The platform of a small indoor robot car carries 6 kg, midway along it, down to two motor brackets and two casters. From its centre, with y to the rear, each bracket takes two M4 screws at x ±43.5, y 55 and 77, repeated at y −55 and −77 for later motors; each caster has four M4 studs, 8 mm long under 3.2 mm nuts, on a 41.5 x 32 mm pattern centred at x ±41.5, y −68; boards fix with M4 on 60 x 60, 67 x 79 and 79 x 67 mm patterns about the centre, a servo horn on eight holes round a 22 mm circle at y −70.5, and 15 mm wide plugs pass up at x ±9, y 66. The tyres stand 146 mm apart, the car may be 230 mm long, the platform may weigh 250 g, and 5,000 are needed a year.

Weight and stiffness settle the material. At 137 x 197 x 3 mm, aluminium weighs 217 g before holes, where steel would weigh 636 g. Acrylic of this thickness would sag over twenty times as much.

Taken as a beam over the 134 mm between brackets and casters, 60 N in the middle gives 2,010 N mm. Across the centre hole and side slots, 117 mm of width remains, so the stress is about 11 MPa. Support near the corners adds to that, so a load test follows.

The studs leave 4.8 mm under their nuts, and 3 mm fits. A flat plate with this many holes suits laser cutting: a new board pattern needs no tool. Fixing holes are 4.3 mm. The plug windows are 7.5 x 21 mm with 1 mm corners. The outside corners are rounded, 8 mm at the rear and 13 mm at the front.

The part in CadQuery (millimetres):

```python
"""Deck."""

import math
import cadquery as cq

DECK_W = 137
DECK_L = 197
DECK_T = 3
AXLE_Y = 66
CASTER_X, CASTER_Y = 41.5, -68
CASTER_PITCH = (41.5, 32)
DECK_REAR_R, DECK_FRONT_R = 8, 13
DECK_HOLE_D, SLOT_W = 4.3, 3.6
MOUNT_X, MOUNT_PITCH = 43.5, 22
SPARE_MOUNT_XS = (37.5, 56.5)
BOARD_PATTERNS = ((60, 60), (67, 79), (79, 67))
SINGLE_HOLES = ((61.5, 92), (47.5, 42.5), (47.5, 15), (63.5, -29), (26, -71), (60.5, -90))
SERVO_Y, SERVO_CIRCLE_D, SERVO_HOLES = -70.5, 22, 8
CENTRE_Y, CENTRE_D = -4, 13
RAY_FROM, RAY_TO = 16, 30
CROSS_SLOT_YS, CROSS_SLOT_L = (40.5, 91), 28
SIDE_SLOT = ((55, -28), (55, -0.5))
SHORT_SLOTS = (((60, -39.5), (60, -35.5)), ((60, 36.5), (60, 33.5)), ((60, 33.5), (63.5, 30)), ((MOUNT_X, MOUNT_PITCH / 2 - AXLE_Y), (47.5, -51)))
WINDOW_X, WINDOW_W, WINDOW_L, WINDOW_R = 9, 7.5, 21, 1


def polar(radius, angle):
    return radius * math.cos(math.radians(angle)), radius * math.sin(math.radians(angle))


def bearing(a, b):
    return math.degrees(math.atan2(b[1] - a[1], b[0] - a[0]))


CASTER_HOLES = [(i * CASTER_PITCH[0] / 2, j * CASTER_PITCH[1] / 2) for i in (-1, 1) for j in (-1, 1)]


def twins(points):
    return [(s * x, y) for x, y in points for s in (-1, 1)]


MOUNT_YS = [AXLE_Y + s * MOUNT_PITCH / 2 for s in (-1, 1)]
DECK_HOLES = twins([
    *SINGLE_HOLES,
    *[(MOUNT_X, y) for y in (*MOUNT_YS, -MOUNT_YS[1])],
    *[(x, s * y) for x in SPARE_MOUNT_XS for y in MOUNT_YS for s in (-1, 1)],
    *[(w / 2, s * l / 2) for w, l in BOARD_PATTERNS for s in (-1, 1)],
    *[(CASTER_X + x, CASTER_Y + y) for x, y in CASTER_HOLES],
]) + [(x, SERVO_Y + y) for x, y in (polar(SERVO_CIRCLE_D / 2, 360 * k / SERVO_HOLES) for k in range(SERVO_HOLES))]


deck = (
    cq.Workplane("XY")
    .rect(DECK_W, DECK_L)
    .extrude(DECK_T)
    .edges("|Z and <Y").fillet(DECK_FRONT_R)
    .edges("|Z and >Y").fillet(DECK_REAR_R)
    .pushPoints(DECK_HOLES)
    .circle(DECK_HOLE_D / 2)
    .cutBlind(DECK_T)
    .pushPoints([(0, CENTRE_Y)])
    .circle(CENTRE_D / 2)
    .cutBlind(DECK_T)
    .pushPoints([(0, y) for y in CROSS_SLOT_YS])
    .slot2D(CROSS_SLOT_L + SLOT_W, SLOT_W)
    .cutBlind(DECK_T)
)

rays = (
    cq.Workplane("XY", origin=(0, CENTRE_Y, 0))
    .polarArray((RAY_FROM + RAY_TO) / 2, 45, 360, 4)
    .slot2D(RAY_TO - RAY_FROM + SLOT_W, SLOT_W)
    .extrude(DECK_T)
)
deck = deck.cut(rays)

for slots, width in (([SIDE_SLOT], SLOT_W), (SHORT_SLOTS, DECK_HOLE_D)):
    for start, end in slots:
        for a, b in zip(twins([start]), twins([end])):
            slot = (
                cq.Workplane("XY")
                .pushPoints([((a[0] + b[0]) / 2, (a[1] + b[1]) / 2)])
                .slot2D(math.dist(a, b) + width, width, bearing(a, b))
                .extrude(DECK_T)
            )
            deck = deck.cut(slot)

windows = (
    cq.Workplane("XY")
    .pushPoints(twins([(WINDOW_X, AXLE_Y)]))
    .rect(WINDOW_W, WINDOW_L)
    .extrude(DECK_T)
    .edges("|Z")
    .fillet(WINDOW_R)
)

result = deck.cut(windows)
```
